When a toy puppy's motor runs in reverse, this part turns with the output gear and moves a yoke 4.5 mm each way to shake the head. Distances run along the 4 mm steel crankshaft from the gear's middle: the gear's hub ends at 3.75 mm, the gearbox wall stands at 18 mm, and the 7 mm hub of a leg crank reaches in from the wall to 14.3 mm. The part runs loose on both shaft and hub. A toothed ring with a hexagonal bore, 8.8 mm across flats, drives it and slides 1.2 mm along it; a 12 mm coil spring behind the ring needs a seat at 12.5 mm. The yoke is 3.2 mm thick, centred at 15.7 mm, and its slot will be cut to suit. A forced head puts 17 N on it. Light grease; 100,000 a year.

Three jobs follow each other along the shaft, so I stack them in one acetal moulding, which slides well on the greased steel shaft.

First comes a hexagon of 8.6 mm across flats, from 3.9 to 12.5 mm, with a tapered start so that ring and spring thread on easily. Then a 13 mm flange, 1.4 mm thick, seats the 12 mm spring. Last is the cam, 4 mm long, which covers the full thickness of the yoke.

The cam's diameter follows from what lies inside it. It is set 4.5 mm off centre and has to surround the 7 mm crank hub in a 7.25 mm bore. At 18.4 mm the thin side keeps 9.2 − 4.5 − 3.6 = 1.1 mm of wall, as thin as I let it go. The thick side is cored with three round pockets to keep the wall even. At 17 N the cam takes 17 × 4.5 = 77 N mm.

The part in FreeCAD (millimetres):

```python
"""Neck crank. The origin is the gear's middle, and the part lies along -z: the brief's 12.5 mm is z = -12.5."""

import FreeCAD as App
import Part
from FreeCAD import Vector
from math import acos, cos, degrees, pi, radians, sin, tan

Z = Vector(0, 0, 1)
DRAFT = 0.6
SLIP = 0.15
RUN = 0.2
LEG_Y = 38
CRANKSHAFT = (4, 42.4)
BOX_HALF = 18
JOURNAL_D, JOURNAL_Z, HEX_AF, HEX_Z, SPRING_SEAT_Z = 7, 14.3, 8.6, 3.9, 12.5
LEVER = 15
NECK_THROW = 4.5
CAM_D = 18.4
LEVER_ANGLE = degrees(acos(LEVER / LEG_Y))  # it cancels out below: the cam's throw points 60 degrees from x
CAM_ANGLE = LEVER_ANGLE + 60


def polar(r, angle, z=0):
    return Vector(r * cos(radians(angle)), r * sin(radians(angle)), z)


def rod(start, way, d, length):
    return Part.makeCylinder(d / 2, length, start, way)


def boss(tip, way, d, length):
    """A boss or core pin that is d across at its tip and widens toward its root."""
    return Part.makeCone(d / 2, d / 2 + length * tan(radians(DRAFT)), length, tip, way)


def turned(profile, start=Vector(0, 0, 0), way=Z):
    """A round body from its (radius, height) points."""
    points = [Vector(r, 0, z) for r, z in profile]
    body = Part.Face(Part.makePolygon(points + points[:1])).revolve(Vector(0, 0, 0), Z, 360)
    body.Placement = App.Placement(start, App.Rotation(Z, way))
    return body


def bore(mouth, way, d, depth, lead=0.3):
    """A hole with a lead-in. Past the lead-in it narrows by the draft."""
    end = d / 2 - (depth - lead) * tan(radians(DRAFT))
    return turned([(0, 0), (d / 2 + lead, 0), (d / 2, lead), (end, depth), (0, depth)], mouth, way)


def spigot(root, way, d, length, lead=0.3):
    """A pin with a lead-in."""
    return turned([(0, 0), (d / 2, 0), (d / 2, length - lead), (d / 2 - lead, length), (0, length)], root, way)


def polygon_bar(sides, across, levels):
    """A square or hexagon through (height, growth across flats) levels, for lead-ins and draft."""
    corner = 0.5 / cos(pi / sides)
    first = 45 if sides == 4 else 0
    wires = []
    for z, more in levels:
        points = [polar((across + more) * corner, first + 360 * k / sides, z) for k in range(sides)]
        wires.append(Part.makePolygon(points + points[:1]))
    return Part.makeLoft(wires, True, True)


def through_bore(d, low, high, lead=0.2):
    return turned([(0, low), (d / 2 + lead, low), (d / 2, low + lead), (d / 2, high - lead), (d / 2 + lead, high), (0, high)])


def jaw_guide(side):
    """The hexagon on which the toothed ring slides, with a long lead-in."""
    return polygon_bar(6, HEX_AF, [(side * HEX_Z, -1.2), (side * (HEX_Z + 0.8), -0.05), (side * SPRING_SEAT_Z, 0.1)])


flange_z, end_z = -SPRING_SEAT_Z - 1.4, 0.05 - BOX_HALF
crank = jaw_guide(-1)
crank = crank.fuse(rod(Vector(0, 0, flange_z), Z, 13, 1.4))
crank = crank.fuse(spigot(polar(NECK_THROW, CAM_ANGLE - LEVER_ANGLE, flange_z), -Z, CAM_D, flange_z - end_z))
crank = crank.removeSplitter()
for r, turn, d in ((8.6, 0, 6.4), (7.3, 50, 3.4), (7.3, -50, 3.4)):
    crank = crank.cut(boss(polar(r, CAM_ANGLE - LEVER_ANGLE + turn, flange_z - 1.4), -Z, d, 4))
crank = crank.cut(bore(Vector(0, 0, end_z), Z, JOURNAL_D + RUN + 0.05, 0.1 - JOURNAL_Z - end_z, 0.2))  # on the crank's hub
crank = crank.cut(through_bore(CRANKSHAFT[0] + SLIP, 0.1 - JOURNAL_Z, -HEX_Z, 0.3))  # and on the shaft
crank = crank.cut(boss(Vector(0, 0, -HEX_Z - 1), -Z, CRANKSHAFT[0] + SLIP, JOURNAL_Z - HEX_Z))

result = crank.removeSplitter()
Part.show(result)
```
